On a robot's camera head, a housing at the right end of the tilt shaft protects a zoom camera. A mirrored housing at the left end is needed in the same number. Sizes in mm from the tilt axis.

- Camera: 50 wide, 84 long, 28 below to 30 above the axis; its lens ends 60 ahead. It gives off 4.5 W, tolerates 70 °C and sits on a metal angle against the shaft-side wall.
- Shaft side, 66 from the head's pan axis: a hub flange 58 across with an O-ring of 54 x 1.5, four M3 screws on a 43 circle, bedded in sealant, and a 17 opening for the cables. The tilt shaft, 17 across, ends inside the hub, 6 short of the wall.
- Front: a window frame on four M3 screws, 72 x 75 apart, centred like the lens 2.5 below the axis.
- Top: a sunshade held 5 clear by two M3 screws, 45 before and behind the axis.
- A vent, M6 x 0.75, on the underside.
- Stay within 185 of the pan axis.
- IP55, up to 55 °C. 80 a year.

Heat decides the material. A plastic shell would trap the 4.5 W, whereas an aluminium one spreads them over about 0.054 m². At 10 W/m²K the wall then runs some 8 K above the air. The metal angle adds about 3 K, and sun of 600 W/m² on 0.009 m² of white flank below the sunshade, which takes up 30% of it, another 3 K. At 55 °C the camera thus reaches some 69 °C, only 1 K below its limit. A dark coat would take up three times as much sun and exceed it, so the pod must be white.

I cast it in A356 by the lost-wax process, 86 x 89 x 142 mm with 3 mm walls, open only in front. Ribs for the window frame's threads run along the inside over its whole length, so that the core of the wax tool draws straight out. A further rib under the roof gives depth for the sunshade's threads, below two bosses 5 mm high.

The casting is symmetrical from side to side. One wax tool thus serves both hands, and only machining tells them apart. On the shaft side a seat of 58.2 mm is milled 1 mm deep, to give the O-ring a true face. The vent's thread goes through the floor, and white powder coating finishes the pod.

The part in FreeCAD (millimetres):

```python
"""Right pod."""

import math
import FreeCAD as App
import Part
from FreeCAD import Vector

PITCH = {3: 0.5, 4: 0.7, 5: 0.8, 6: 1.0, 8: 1.25, 10: 1.5, 12: 1.75, 16: 2.0}
CLEAR = {3: 3.4, 4: 4.5, 5: 5.5, 6: 6.6, 8: 9, 10: 11, 12: 12.5, 16: 16.5}
CORE = {3: 2.5, 4: 3.3, 5: 4.2, 6: 5, 8: 6.8, 10: 8.5}


def four(x, y):
    return [(-x, -y), (x, -y), (x, y), (-x, y)]


def circle_of(d, count=4, start=45):
    return [(d / 2 * math.cos(a), d / 2 * math.sin(a)) for a in (math.radians(start + 360 * k / count) for k in range(count))]


def about(centre, points):
    return [(centre[0] + u, centre[1] + v) for u, v in points]


POD_W = 86
POD_REAR = -80
POD_FRONT = 62
POD_LOW = -47
POD_HIGH = 42
POD_R = 8
POD_Z = (POD_LOW + POD_HIGH) / 2
BEZEL_SCREWS = four(36, 37.5)
VISOR_Y = 0
VISOR_GAP = 5
VISOR_SCREWS = [(0, -45), (0, 45)]
SHAFT_D = 17
POD_T = 3
POD_RIB = 4.5
POD_SEAT = (58.2, 1)
POD_VENT = (0, 0)
VENT_THREAD = (6, 0.75)
BEZEL_THREAD, VISOR_THREAD = (3, 8), (3, 6)
POD_SCREWS = circle_of(43)


def outline(corners):
    """A face with rounded corners, each given as (point, radius)."""
    arcs = []
    for i, (p, r) in enumerate(corners):
        a = (corners[i - 1][0] - p).normalize()
        b = (corners[(i + 1) % len(corners)][0] - p).normalize()
        half = a.getAngle(b) / 2
        reach = r / math.tan(half)
        middle = p + (a + b).normalize() * (r / math.sin(half) - r)
        arcs.append((p + a * reach, middle, p + b * reach))
    edges = []
    for i, arc in enumerate(arcs):
        edges.append(Part.LineSegment(arcs[i - 1][2], arc[0]).toShape())
        edges.append(Part.Arc(*arc).toShape())
    return Part.Face(Part.Wire(edges))


def drilled(point, way, d, depth):
    hole = Part.makeCylinder(d / 2, depth, point, way)
    return hole.fuse(Part.makeCone(d / 2, 0, 0.3 * d, point + way * depth, way))


def tapped(point, way, d, depth):
    """A blind thread, drilled three pitches deeper."""
    thread = Part.makeCylinder(d / 2, depth, point, way)
    return thread.fuse(drilled(point, way, CORE[d], depth + 3 * PITCH[d]))


def pod_body(wall):
    """The pod's outside, or the room within that wall, which is open in front."""
    width, height = POD_W - 2 * wall, POD_HIGH - POD_LOW - 2 * wall
    back = POD_REAR + wall
    body = Part.makeBox(width, POD_FRONT - back, height, Vector(-width / 2, back, POD_LOW + wall))
    long_edges = [e for e in body.Edges if abs(e.Vertexes[0].Y - e.Vertexes[-1].Y) > 1]
    body = body.makeFillet(POD_R - wall, long_edges)

    a = Vector(-POD_W, POD_REAR - 25, POD_LOW + 28)
    b = Vector(-POD_W, POD_REAR + 50, POD_LOW - 14)
    shift = Vector(0, a.z - b.z, b.y - a.y).normalize() * wall
    a, b = a + shift, b + shift
    chin = Part.Face(Part.makePolygon([a, b, Vector(-POD_W, POD_REAR - 25, POD_LOW - 20), a]))
    body = body.cut(chin.extrude(Vector(2 * POD_W, 0, 0)))

    rear_edges = [e for e in body.Edges
                  if all(abs(v.Y - back) < 0.01 for v in e.Vertexes) and e.CenterOfMass.z > POD_LOW + 20]
    return body.makeFillet(4 - wall, rear_edges)


def pod_room():
    """Ribs for the threads of bezel and visor run its whole length, so that the core draws."""
    a, b = POD_W / 2 - POD_T, (POD_HIGH - POD_LOW) / 2 - POD_T
    u, v = (at - POD_RIB for at in BEZEL_SCREWS[2])
    half = [(u, -b, 2), (u, -v, POD_RIB), (a, -v, 2), (a, v, 2), (u, v, POD_RIB), (u, b, 2), (9, b, 2), (5, b - 2, 2)]
    corners = half + [(-x, z, r) for x, z, r in half[::-1]]
    section = outline([(Vector(x, POD_FRONT, POD_Z + z), r) for x, z, r in corners])
    return section.extrude(Vector(0, POD_REAR - POD_FRONT, 0)).common(pod_body(POD_T))


POD_BEZEL_SCREWS, POD_VISOR_SCREWS = about((0, POD_Z), BEZEL_SCREWS), about((0, VISOR_Y), VISOR_SCREWS)


def pod_casting():
    """About the tilt axis and the pod's own middle plane; one casting serves both hands."""
    pads = [Part.makeCylinder(5, VISOR_GAP, Vector(x, y, POD_HIGH)) for x, y in POD_VISOR_SCREWS]
    part = pod_body(0).multiFuse(pads).removeSplitter()
    feet = [e for e in part.Edges
            if isinstance(e.Curve, Part.Circle) and abs(e.Curve.Radius - 5) + abs(e.Curve.Center.z - POD_HIGH) < 0.01]
    return part.makeFillet(1.5, feet).cut(pod_room())


part = pod_casting()

for x, z in POD_BEZEL_SCREWS:
    part = part.cut(tapped(Vector(x, POD_FRONT, z), Vector(0, -1, 0), *BEZEL_THREAD))
for x, y in POD_VISOR_SCREWS:
    part = part.cut(tapped(Vector(x, y, POD_HIGH + VISOR_GAP), Vector(0, 0, -1), *VISOR_THREAD))
part = part.cut(Part.makeCylinder(VENT_THREAD[0] / 2, POD_T, Vector(*POD_VENT, POD_LOW)))

inner = Vector(-POD_W / 2, 0, 0)
inward = Vector(1, 0, 0)
part = part.cut(Part.makeCylinder(POD_SEAT[0] / 2, POD_SEAT[1], inner, inward))
for y, z in POD_SCREWS:
    part = part.cut(Part.makeCylinder(CLEAR[3] / 2, POD_T, inner + Vector(0, y, z), inward))
part = part.cut(Part.makeCylinder(SHAFT_D / 2, POD_T, inner, inward))

result = part.removeSplitter()
Part.show(result)
```
